A demolition arm ends in a hitch, and this plate is the face to which a crusher is bolted. Take the plate's centre as datum, with x across the arm and y along it. Two upright steel cheeks, each 20 mm thick with inner faces 190 mm apart, stand on it from y = -130 to 124 and are welded down. From below, four M16 screws come through the crusher's 18 mm plate at x = ±76, y = ±117; they are 40 mm long, on 3 mm washers. Their tips should not stand out above. The tilt cylinder can put 13.6 kN m on the joint, about x. Rubble and hose water reach it, and 150 a year are made.

Each pair of screws is 234 mm from the other, so one screw pulls with 13,600 / (2 × 0.234) = 29 kN. The screws reach 40 − 3 − 18 = 19 mm into the hitch. A 20 mm plate gives them that whole length of thread and hides their tips, so no nuts are needed between the cheeks. The screws stand only 19 mm inside the cheeks' faces, which keeps the plate's bending short.

S355 is chosen for welding to the cheeks. The outline is laser-cut, 270 across and 276 along. That leaves a 20 mm ledge outside each cheek, and 8 and 14 mm at their ends, for the welds. The corners are cut off by 22 mm and rounded, so that they catch less on rubble.

The four holes are tapped after the cheeks are welded on, since the heat would shift finished threads.

The part in FreeCAD (millimetres):

```python
"""Hitch plate."""

import FreeCAD as App
import Part
from FreeCAD import Vector

HITCH_PLATE = (276, 270)
HITCH_PLATE_T = 20
HITCH_PLATE_CORNER = 22
TOOL_BOLTS = [(a * 76, b * 117) for a in (1, -1) for b in (1, -1)]  # from below, through the crusher's plate


def hitch_plate_outline():
    (long, wide), cut = (size / 2 for size in HITCH_PLATE), HITCH_PLATE_CORNER
    quarter = [(wide, long - cut), (wide - cut, long)]
    half = quarter + [(-x, y) for x, y in quarter[::-1]]
    points = [Vector(x, y, 0) for x, y in half + [(-x, -y) for x, y in half]]
    return Part.Face(Part.makePolygon(points + points[:1]))


plate = hitch_plate_outline().extrude(Vector(0, 0, HITCH_PLATE_T))
upright = [e for e in plate.Edges if abs(e.Vertexes[0].Z - e.Vertexes[-1].Z) > 1]
plate = plate.makeFillet(6, upright)
holes = [Part.makeCylinder(8, HITCH_PLATE_T + 2, Vector(x, y, -1)) for x, y in TOOL_BOLTS]  # M16
plate = plate.cut(holes)

result = plate
Part.show(result)
```
